Two flat Wi-Fi antennas, each 50 × 16 × 1 mm, have to see out through the metal nose of an indoor robot, and this part closes the nose in front of them. The nose is a flat aluminium face with two windows, both 216 mm wide with 10 mm corner radii: one 52 to 112 mm above the floor, the other 128 to 176 mm. The antennas are stuck to the part's back, centred 55 mm either side of the middle and 160 mm up. M3 threads wait in the face 45 mm either side of the middle, 120 mm up. The face is free from 40 to 203 mm in height and 149 mm to each side. Carts and hands will brush against it. Yearly need: 200.

Metal would shut the antennas in, so the plate is plastic. Polycarbonate takes knocks without cracking, and a router cuts it from 3 mm sheet without a mould.

The outline is 256 × 156 mm, from 43 to 199 mm above the floor. It overlaps the windows by 20 mm at the sides, 9 mm below and 23 mm above. The corners are clipped by 27 mm and rounded to 6 mm. At the lower window's rounded corners the clip still leaves more than 5 mm of cover.

The front edge has a 1.5 mm chamfer all round, so that a sleeve or a cart leg slides off. The other half of the thickness stays square against the face.

Two 3.4 mm holes take the M3 screws. They fall on the strip of metal between the windows, so the plate is clamped on solid backing. The back stays flat for the antennas' adhesive.

The model, in OpenSCAD:

```openscad
/*
Front plate. Plastic, so that the antennas behind it see out.

It lies on its back: y is the height above the floor, and z = 0 is the side that the antennas are stuck to.
*/

$fn = 96;

PLATE_X = 128;
PLATE_Z = [43, 199];
PLATE_CLIP = 27;
PLATE_T = 3;
PLATE_EDGE = 1.5;
PLATE_R = 6;
PLATE_SCREWS = [[-45, 120], [45, 120]];
CLEAR_3 = 3.4;
eps = 0.01;

// Counter-clockwise from the right end of the lower edge.
function octagon(end_x, end_y, side_x, side_y) = [
    [end_x, -end_y], [side_x, -side_y], [side_x, side_y], [end_x, end_y],
    [-end_x, end_y], [-side_x, side_y], [-side_x, -side_y], [-end_x, -end_y]
];

module holes(points, d, z0, z1) {
    for (p = points)
        translate([p[0], p[1], z0 - eps])
            cylinder(d = d, h = z1 - z0 + 2 * eps);
}

// The outline with its corners rounded, drawn in by so much.
module plate_outline(by = 0) {
    low = PLATE_Z[0];
    high = PLATE_Z[1];
    translate([0, (low + high) / 2])
        offset(r = PLATE_R - by)
            offset(delta = -PLATE_R)
                polygon(octagon(PLATE_X - PLATE_CLIP, (high - low) / 2,
                                PLATE_X, (high - low) / 2 - PLATE_CLIP));
}

module plate() {
    difference() {
        // The upper rim is chamfered.
        hull() {
            linear_extrude(PLATE_T - PLATE_EDGE) plate_outline();
            linear_extrude(PLATE_T) plate_outline(PLATE_EDGE);
        }
        holes(PLATE_SCREWS, CLEAR_3, 0, PLATE_T);
    }
}

plate();
```
